Eight of these sheets make the 4 mm core of a resolver that reads a motor's rotor. About the shaft's axis, a 27.9 mm rotor with 50 teeth turns inside; a 66 mm recess, 1 mm deep, centres the core; eight coils of 0.12 mm wire stand at 45° steps; three M3 screws sit at 29.5 mm radius, at 45°, 135° and 270°; and a cable end from 28.5 mm at 0°, a connector from 27.8 mm at 90° and leads from 27.9 mm at 180° need the space outside those distances. The core must turn by at least 3° on its screws to set the electrical zero, in a closed housing, and 24,000 sheets are needed a year.

Poles 45° apart on a 7.2° tooth pitch are shifted by a quarter pitch from one to the next, which yields the sine and cosine signals directly. Each pole carries four teeth.

The sheets are stamped from 0.5 mm electrical steel coated with bonding varnish, and baked into a stack. The 28.2 mm bore leaves an air gap of 0.15 mm. A 65.97 mm outside diameter centres the core in its recess while still letting it turn.

Three flats, 27 mm from the axis, make room for cable, connector and leads. They leave 5.5 mm of yoke, more than the 3.5 mm width of a pole.

The screw holes are slots 3.4 mm wide, with 2 mm between end centres. With the screw's play that gives 2.4 mm of travel, or 4.7° at 29.5 mm radius.

The model, in CadQuery:

```python
"""Sensor stator lamination. Its flats pass the cable's clamp, the phase socket and the phase leads; the slots let it turn to the electrical zero."""

from math import cos, radians, sin, tan
import cadquery as cq

CLEAR = {3: 3.4, 4: 4.5, 5: 5.5, 6: 6.6}
SHEET = 0.5
POLES = 8
ROTOR_TEETH = 50
TOOTH_PITCH = 360 / ROTOR_TEETH
SENSOR_D = 66
SENSOR_BORE = 28.2
SENSOR_FLAT, SENSOR_FLAT_ANGLES = 27, (0, 90, 180)
SENSOR_POLE_TEETH, SENSOR_POLE_W, SENSOR_SHOE_AT, SENSOR_YOKE_AT, SENSOR_SHOE_ANGLE = 4, 3.5, 16, 21.5, 12.4
SENSOR_TOOTH_GAP = 1
SENSOR_TOOTH_H = 0.8
SENSOR_SCREW_AT = 29.5
SENSOR_SCREW_ANGLES = (45, 135, 270)
SENSOR_ADJUST = 2


def polar(radius, angle):
    return radius * cos(radians(angle)), radius * sin(radians(angle))


def spun(point, angle):
    c, s = polar(1, angle)
    return point[0] * c - point[1] * s, point[0] * s + point[1] * c


def winding_slot(bore, pole_w, shoe_at, yoke_at, shoe_angle):
    """Corners of the slot between the pole on X and the next one; its mouth reaches into the bore."""
    side = [polar(bore / 2 - 1.5, shoe_angle), (shoe_at, shoe_at * tan(radians(shoe_angle))), (shoe_at, pole_w / 2), (yoke_at, pole_w / 2)]
    yoke_corner = polar(yoke_at / cos(radians(180 / POLES)), 180 / POLES)
    return [*side, yoke_corner, *(spun((x, -y), 360 / POLES) for x, y in reversed(side))]


SENSOR_SLOT = winding_slot(SENSOR_BORE, SENSOR_POLE_W, SENSOR_SHOE_AT, SENSOR_YOKE_AT, SENSOR_SHOE_ANGLE)
SENSOR_OUTSIDE = SENSOR_D - 0.03

lamination = cq.Workplane("XY").circle(SENSOR_OUTSIDE / 2).circle(SENSOR_BORE / 2).extrude(SHEET)

flat = cq.Workplane("XY").box(SENSOR_D, SENSOR_D, SHEET, centered=(False, True, False)).translate((SENSOR_FLAT, 0, 0))
for angle in SENSOR_FLAT_ANGLES:
    lamination = lamination.cut(flat.rotate((0, 0, 0), (0, 0, 1), angle))

slot = cq.Workplane("XY").polyline(SENSOR_SLOT).close().extrude(SHEET)
for pole in range(POLES):
    lamination = lamination.cut(slot.rotate((0, 0, 0), (0, 0, 1), 360 / POLES * pole))

# Round-bottomed gaps between the teeth of each pole
for k in range(SENSOR_POLE_TEETH - 1):
    gaps = (
        cq.Workplane("XY")
        .polarArray(
            SENSOR_BORE / 2 + (SENSOR_TOOTH_H - SENSOR_TOOTH_GAP) / 2,
            TOOTH_PITCH * (k - (SENSOR_POLE_TEETH - 2) / 2),
            360,
            POLES,
        )
        .slot2D(SENSOR_TOOTH_H + SENSOR_TOOTH_GAP, SENSOR_TOOTH_GAP)
        .extrude(SHEET)
    )
    lamination = lamination.cut(gaps)

screw_slot = (
    cq.Workplane("XY")
    .center(SENSOR_SCREW_AT, 0)
    .slot2D(SENSOR_ADJUST + CLEAR[3], CLEAR[3], 90)
    .extrude(SHEET)
)
for angle in SENSOR_SCREW_ANGLES:
    lamination = lamination.cut(screw_slot.rotate((0, 0, 0), (0, 0, 1), angle))

result = lamination
```
